- Fingers turn this knob to set the air valve on the side of a laboratory vacuum pump. It turns twice between shut and open, and moves 2 mm outward.
- It sits on a steel spindle and must turn with it without slip at 1 N m. It is fitted from the spindle's inner end, before the spindle goes into the pump.
- Datum: the underside of the spindle's head, which is 19 mm wide and 3 mm thick. Inward from there the spindle has a 17 mm knurl for 6 mm, with crests 0.2 mm higher, then a plain 15.9 mm land.
- The pump's wall lies 8.5 mm inward of the datum at the spindle when the valve is shut. It leans by 1°, so that it stands 0.5 mm nearer at one edge of the knob. The knob must not rub on it.
- The wall can approach 90 °C, and hands may be oily.
- One per pump, 3,000 a year.

Oily fingers must apply 1 N m next to a hot wall. At 54 mm diameter that takes 1 ÷ 0.027 = 37 N at the rim. Eighteen ribs, 6.5 mm wide, run up the side and over the bevel for grip.

Injection moulding in PA6-GF30 forms ribs, hub and recess in one shot. The material withstands the oil and the wall's heat, and carries little of that heat to the hand.

The knob doesn't keep the hand off hot metal, though. The spindle's steel head lies bare in its face, nearly as hot as the wall, and fingertips on a rim only 10 mm high can touch the wall itself. Metal at 90 °C burns skin within a second. A cap over the head and a higher rim would still leave the wall bare around the knob, so the hand needs a warning and gloves in any case. The housing's designer is asked for a yellow hot-surface sign (ISO 7010 W017), 30 mm wide, on the wall just above the knob. The manual's writer is asked to call for heat-resistant gloves while the pump is warm. A bare hand that ignores the sign can still be burnt.

- **Hub:** the 16.96 mm bore lets the 15.9 mm land through, and the knurl's crests then bite into it. No second fastener is needed.
- **Recess, 20 × 3 mm:** it takes the spindle's head flush. A hand that pulls outward pulls against this head, and not only against the knurl.
- **Length:** the hub reaches 7 mm inward from the head, which leaves 1.5 mm to the wall at the spindle with the valve shut, and 1.5 − 0.5 = 1 mm at the edge toward which the wall leans out.
- **Underside:** a ring-shaped hollow leaves the roof 2.5 mm thick, the rim 2.5 mm between its ribs and the hub 3 mm. A solid knob 10 mm high would sink as it cooled.

CAD program (build123d, mm):

```python
"""Ballast knob. z = 0 is its inner face, 7 mm inward of the brief's datum, and z points outward."""

from build123d import *

KNOB_D = 54
KNOB_H = 10
KNOB_WALL = 2.5
SPINDLE_HEAD = (19, 3)
KNOB_BORE = 16.96


def bore(start, way, d, depth, mode=Mode.SUBTRACT):
    with Locations(Plane(origin=start, z_dir=way)):
        Cylinder(d / 2, depth, align=(Align.CENTER, Align.CENTER, Align.MIN), mode=mode)


def outline(points, radius=0):
    with BuildSketch() as sketch:
        with BuildLine():
            Polyline(*points, close=True)
        make_face()
        if radius:
            fillet(sketch.vertices(), radius)
    face = sketch.face()
    return face if face.normal_at().Z > 0 else -face


def turned(points):
    """A solid about z from (radius, z) points."""
    with BuildPart() as body:
        with BuildSketch(Plane.XZ):
            add(outline(points))
        revolve(axis=Axis.Z)
    return body.part


def ribbed_head(r, high, bevel, ribs, rib_w):
    """Grip ribs run up the side and over the bevel."""
    with BuildPart() as head:
        with BuildSketch():
            with PolarLocations(r - bevel / 2, ribs):
                Rectangle(bevel + 2, rib_w)
        extrude(amount=high, taper=1.5)
        add(turned([(0, 0), (r, 0), (r, 1.5), (r - 1.3, 1.5), (r - 1.5, high - 4.7), (r - bevel - 0.5, high), (0, high)]))
        add(turned([(0, 0), (r - 0.05, 0), (r - 0.25, high - 4), (r - bevel, high), (0, high)]), mode=Mode.INTERSECT)
    return head.part


def knob_room():
    r, roof = KNOB_D / 2 - 1.3 - KNOB_WALL, KNOB_H - KNOB_WALL
    return turned([(11.5, 0), (r, 0), (r - 0.2, roof - 2.5), (r - 4, roof), (11.8, roof)])


with BuildPart() as knob:
    add(ribbed_head(KNOB_D / 2, KNOB_H, 6, 18, 6.5))
    add(knob_room(), mode=Mode.SUBTRACT)
    Hole(KNOB_BORE / 2)
    bore((0, 0, KNOB_H), (0, 0, -1), SPINDLE_HEAD[0] + 1, SPINDLE_HEAD[1])

result = knob.part
```
